Welders tighten a small screw clamp with this grip, bare-handed or in gloves, close to hot work and flying spatter. It sits on the end of a steel spindle. Measured from the grip's lower end, a knurled tang of 8 mm diameter reaches 30 mm up inside it. A steel ring of 16 mm bore, 18 mm outside diameter and 11 mm height surrounds that end, and a 3 mm rivet passes through ring, grip and tang at 5.5 mm. The hand puts in up to 3 N m. Output is 1,200 grips a year, too few to pay for a mould.

Beech stays cool in the hand, does not melt under spatter and is turned without a mould. It is painted.

The grip is 23 mm in diameter and 80 mm long. At 3 N m the hand holds 3 / 0.0115 = 260 N at the surface, which is firm work. A shallow waist down to 20 mm lies between 17 and 35 mm from the lower end, and the top edge is rounded 3 mm.

The tang's hole is 7.9 mm and 30 mm deep, so the 8 mm knurl bites as it is driven in. That would tend to split the wood at the mouth of the hole. The lower 11 mm is therefore turned to 16.1 mm for the steel ring, which presses on with 0.1 mm of interference and binds the wood; a short taper starts it. A 3.1 mm cross hole at 5.5 mm takes the rivet.

CAD program (build123d, mm):

```python
"""Clamp handle."""

from build123d import *

EDGE = 1
RIVET_HOLE_D = 3.1
FERRULE_H = 11
HANDLE_D, HANDLE_L, HANDLE_R, WAIST_D, WAIST_Z = 23, 80, 3, 20, (17, 35)
TANG_L, TANG_HOLE_D, TENON_D, TENON_LEAD = 30, 7.9, 16.1, 0.5  # the knurled tang and the ferrule are driven tight
UP = (Align.CENTER, Align.CENTER, Align.MIN)

with BuildPart() as handle:
    with BuildSketch(Plane.XZ):
        with BuildLine():
            neck, grip = TENON_D / 2, HANDLE_D / 2
            Polyline((grip, WAIST_Z[1]), (grip, HANDLE_L), (0, HANDLE_L), (0, 0), (neck - TENON_LEAD, 0), (neck, EDGE),
                     (neck, FERRULE_H), (grip, FERRULE_H), (grip, WAIST_Z[0]))
            ThreePointArc((grip, WAIST_Z[0]), (WAIST_D / 2, sum(WAIST_Z) / 2), (grip, WAIST_Z[1]))
        make_face()
    revolve()
    fillet(handle.edges().sort_by(Axis.Z)[-1], HANDLE_R)
    Cylinder(TANG_HOLE_D / 2, TANG_L, align=UP, mode=Mode.SUBTRACT)
    with Locations(Location((0, 0, FERRULE_H / 2), (0, 90, 0))):
        Hole(RIVET_HOLE_D / 2)

result = handle.part
```
